This part is the fixed ring gear and outer body of a two-stage planetary gearhead; 1,000 a year. Distances in mm run forward from its rear end.

An adapter, 33.95 across, fills 0 to 6. The output flange, also 33.95 across and 15 long, starts at 32.5. It must stand proud in front, because the machine's bracket bears on it alone. Four M2.5 screws on a 29.3 circle, at 45 degrees to the axes, pull the flange towards the adapter with this part between.

Each stage has three planets on a 7.5 radius: 18 teeth, module 0.5, 20 degrees, profile shift -0.3, 9.7 over the tips. They run at 6.65 to 12.65 and 18.45 to 24.45. Thrust rings 22.8 across and carriers 22 across go in from the front.

In a jam the second stage loads each mesh with 31 N, and the body holds 1.4 Nm. There is grease inside and paper dust outside. Keep within 50 across.

Both stages use the same planets on the same radius, so one set of ring teeth can serve both. The teeth run straight through, which lets them be broached in a turned C45 body. Zinc plating protects the outside.

The ring has 48 teeth, module 0.5, with roots on 24.95 mm. Full-depth tips would stand on 22.7 mm, foul the planets' teeth near their roots and stop the 22.8 mm thrust rings, so I shorten them to a 23.2 mm bore.

The recesses are 34 mm across, which centres adapter and flange with 0.05 mm of clearance. They are 6 and 14.5 mm deep, so the flange stands 0.5 mm proud of the 47 mm body. Between them, 26.5 mm of solid ring takes the clamping force.

The four 2.7 mm screw holes leave 0.8 mm to the circle of the tooth roots. With a 36 mm outside, 2 mm remains beyond the holes and 1 mm round the recesses. The outer end edges have 0.6 mm chamfers.

CAD program (FreeCAD, mm):

```python
"""Gear housing."""

from math import acos, cos, degrees, pi, radians, sin, tan
import FreeCAD as App
import Part
from FreeCAD import Vector

M25_CLEAR = 2.7
BODY_D = 36
ADAPTER_L = 6
PRESSURE, BACKLASH = radians(20), 0.04          # each tooth is thinned so much: twice this in a mesh
MODULE, SHIFT = 0.5, 0.3                        # suns +, planets and ring -
SUN_Z = 12
PLANET_Z = 18
RING_Z = SUN_Z + 2 * PLANET_Z
RING_BORE = 23.2                                # tips shortened to clear the planets' roots
GEAR_L, GEAR_CHAMFER = 47, 0.6
RECESS_D, RECESS_L = 34, 14.5
TIES = 4
TIE_PCD = 29.3
TIE_TURNS = [(n + 0.5) * 360 / TIES for n in range(TIES)]
UP = Vector(0, 0, 1)


def rod(d, start, end, at=Vector()):
    """A cylinder along Z, on the axis unless placed elsewhere."""
    return Part.makeCylinder(d / 2, end - start, at + UP * start)


def polar(r, angle):
    return Vector(r * cos(radians(angle)), r * sin(radians(angle)), 0)


def tip_d(module, teeth, shift=0):
    return module * (teeth + 2 + 2 * shift)


def gear_outline(module, teeth, shift=0, root=None, tip=None, thinned=BACKLASH):
    """Involute spur teeth, one of them on +x; root and tip are radii."""
    pitch = module * teeth / 2
    base = pitch * cos(PRESSURE)
    tip = tip or tip_d(module, teeth, shift) / 2
    root = root or tip - 2.25 * module
    thick = module * (pi / 2 + 2 * shift * tan(PRESSURE)) - thinned
    low = max(base, root)

    def half(r):
        roll = acos(base / r)
        return degrees(thick / 2 / pitch + tan(PRESSURE) - PRESSURE - tan(roll) + roll)

    radii = [low + (tip - low) * (i / 4) ** 1.5 for i in range(5)]
    step, foot = 360 / teeth, half(low)
    edges = []
    for a in (n * step for n in range(teeth)):
        for side in (-1, 1):
            flank = Part.BSplineCurve()
            flank.interpolate([polar(r, a + side * half(r)) for r in radii])
            edges.append(flank.toShape())
            if root < base:
                edges.append(Part.makeLine(polar(root, a + side * foot), polar(base, a + side * foot)))
        edges.append(Part.makeCircle(tip, Vector(), UP, a - half(tip), a + half(tip)))
        edges.append(Part.makeCircle(root, Vector(), UP, a + foot, a + step - foot))
    return Part.Face(Part.Wire(Part.sortEdges(edges)[0]))


def ring_outline():
    """The room inside the ring gear; a ring tooth stands on +x."""
    floor = MODULE * (RING_Z / 2 + 1.25 - SHIFT)
    room = gear_outline(MODULE, RING_Z, -SHIFT, RING_BORE / 2, floor, -BACKLASH)
    return room.rotated(Vector(), UP, 180 / RING_Z)


def tie_places():
    return [polar(TIE_PCD / 2, turn) for turn in TIE_TURNS]


p = rod(BODY_D, 0, GEAR_L)
p = p.makeChamfer(GEAR_CHAMFER, [e for e in p.Edges if isinstance(e.Curve, Part.Circle)])
p = p.cut(rod(RECESS_D, 0, ADAPTER_L))
p = p.cut(rod(RECESS_D, GEAR_L - RECESS_L, GEAR_L))
p = p.cut(ring_outline().extrude(UP * GEAR_L))
for place in tie_places():
    p = p.cut(rod(M25_CLEAR, 0, GEAR_L, place))

result = p
Part.show(result)
```
